The lid of our paint tank is held by M12 bolts that swing up into slots, and each slot needs an end, so that the bolt stops upright and its nut lands squarely. Datum: the tank's axis and the top of the lid's flat band. The slot is 16 mm wide, between two steel legs that reach from 12 mm below to 12 mm above the datum. A washer lies across the top of the legs. The lid's skirt is behind, at 137 mm radius. The bolt pivots 50 mm below the datum at 148 mm radius, and should stand vertical within 1°. It arrives with a push of the hand; clamping puts no load on this piece. Paint gets everywhere. There are four per tank, 4,800 a year.

A small plate across the slot is enough: S355, 4 mm thick, laser cut and welded between the legs before coating. It is 15.8 mm wide, which leaves 0.2 mm in the 16 mm slot, so it drops in without filing.

Its outer face sits at 141.5 mm radius. The side of an upright M12 bolt is at 142 mm, so 0.5 mm is left for the coating and for scatter. The bolt can lean in until it meets the plate's top edge, 58 mm above the pivot: 0.5 / 58 is half a degree, inside the 1° allowed. The back of the plate clears the skirt by 0.5 mm.

The plate is 14 mm tall, from 6 mm below the datum to 8 mm above it. Its top therefore stays 4 mm under the washer, which bears only on the legs.

The model, in FreeCAD:

```python
"""Bolt stop, lying on its back: x points up the tank from the datum's height, and z outward from 137.5 mm radius."""

import FreeCAD as App
import Part
from FreeCAD import Vector

LUG = dict(t=4, wide=24)  # the slot's two legs: thickness of each and width over both; their tops stay bare of paint, so that the clamps earth the lid
STOP = dict(t=4, above=8, below=6, play=0.2)  # ends the lug's slot and keeps the bolt upright

s, half = STOP, LUG["wide"] / 2 - LUG["t"] - STOP["play"] / 2
stop = Part.makeBox(s["below"] + s["above"], 2 * half, s["t"], Vector(-s["below"], -half, 0))

result = stop
Part.show(result)
```
